- Closes the top of an optical housing that looks down at sand, and holds a camera lens on its axis.
- Datum: optical axis and the top of the housing; x and y across it.
- Housing: 62 (x) by 60 (y), with screw bosses for 2.9 mm tapping screws at (25, 24), (25, -24), (-25, -24) and (5, 24).
- A square hanger bar, 12 wide, rises through the top at (-22, 21). It stands in a closed socket, so the opening needs no cover there. The socket's walls toward the axis are 4 thick and flush with the housing's top; their far faces are at x = -11.7 and y = 10.7, and the plate must reach on to them.
- Lens: 29 diameter, with a female M27 x 0.5 filter thread 5 deep. It must seat squarely on its front rim.
- Leave at least 20 clear on the axis for the light.
- Lens and camera together weigh about 90 g and stand 56 high; the rover shakes them as it drives.
- Keep out dust and stray light. Two a year.

The lens has no flange, only its filter thread, so the plate carries a male M27 x 0.5 spigot. Plate and spigot are one piece of 6061, milled, with the thread cut on the lathe. Black anodising keeps stray light down.

The spigot is 4.5 mm high, less than the 5 mm depth of the lens's thread. Its first 2 mm are relieved, so the lens screws right down and its rim seats on the flat plate, which squares it to the axis. A 22 mm bore passes the light.

The plate is 5 mm thick and follows the housing's 62 x 60 mm outline, except for one corner cut away at x = -14 and y = 13. That leaves 2 mm beside the hanger bar's faces and more than 4 mm to the lens. Four 3.4 mm holes give the tapping screws a little room, so the lens can be centred before they are tightened.

The part in OpenSCAD (millimetres):

```openscad
// Camera plate. It closes the housing up to the hanger's socket; the lens screws on to its spigot by its M27 x 0.5 filter thread.
// z = 0 is the plate's upper face, where the lens seats; the top of the housing is at z = -5.

$fn = 96;
eps = 0.01;

TRACK = 510;
CLEAR_3 = 3.4;
STEER_PLATE_W = 32;
BEAM_T = 10;
BEAM_X = TRACK / 2 - STEER_PLATE_W / 2 - BEAM_T;
ROCKER_T = 10;
ROCKER_X = BEAM_X - ROCKER_T;
EYE_X = 235;
OPTIC = [62, 60, 93];
CAMERA_PLATE_T = 5;
OPTIC_SCREWS = [[25, 24], [25, -24], [-25, -24], [5, 24]];
LENS_THREAD = 27;
LENS_SPIGOT_L = 4.5;
LENS_SPIGOT_CHAMFER = 0.3;
LENS_RELIEF = 2;
LENS_BORE = 22;
HANGER = 12;
HANGER_Y = 21;
HANGER_X = ROCKER_X - HANGER / 2;
CORNER_R = 3.5;

HANGER_AT = [HANGER_X - EYE_X, HANGER_Y];
LENS_UNDERCUT = [
    [LENS_THREAD / 2 - 0.4, -eps],
    [LENS_THREAD / 2 - 0.4, LENS_RELIEF - 0.8],
    [LENS_THREAD / 2, LENS_RELIEF]
];
LENS_SPIGOT = concat(LENS_UNDERCUT, [
    [LENS_THREAD / 2, LENS_SPIGOT_L - LENS_SPIGOT_CHAMFER],
    [LENS_THREAD / 2 - LENS_SPIGOT_CHAMFER, LENS_SPIGOT_L]
]);


module drill(points, d, depth) {
    for (p = points)
        translate([p[0], p[1], -depth - eps])
            cylinder(d = d, h = depth + 2 * eps);
}


// The plate's outline, with the corner at the hanger's socket left out.
module outline() {
    // Rounds the outer corners and the inner one alike.
    offset(r = CORNER_R) offset(r = -2 * CORNER_R) offset(delta = CORNER_R)
        difference() {
            square([OPTIC[0], OPTIC[1]], center = true);
            translate([HANGER_AT[0] + HANGER / 2 + 2 - OPTIC[0], HANGER_AT[1] - HANGER / 2 - 2])
                square([OPTIC[0], OPTIC[1]]);
        }
}


module lens_spigot() {
    rotate_extrude()
        polygon(concat([[0, -eps]], LENS_SPIGOT, [[0, LENS_SPIGOT_L]]));
}


module plate() {
    difference() {
        union() {
            translate([0, 0, -CAMERA_PLATE_T])
                linear_extrude(CAMERA_PLATE_T)
                    outline();
            lens_spigot();
        }
        translate([0, 0, -CAMERA_PLATE_T - eps])
            cylinder(d = LENS_BORE, h = CAMERA_PLATE_T + LENS_SPIGOT_L + 2 * eps);
        drill(OPTIC_SCREWS, CLEAR_3, CAMERA_PLATE_T);
    }
}

plate();
```
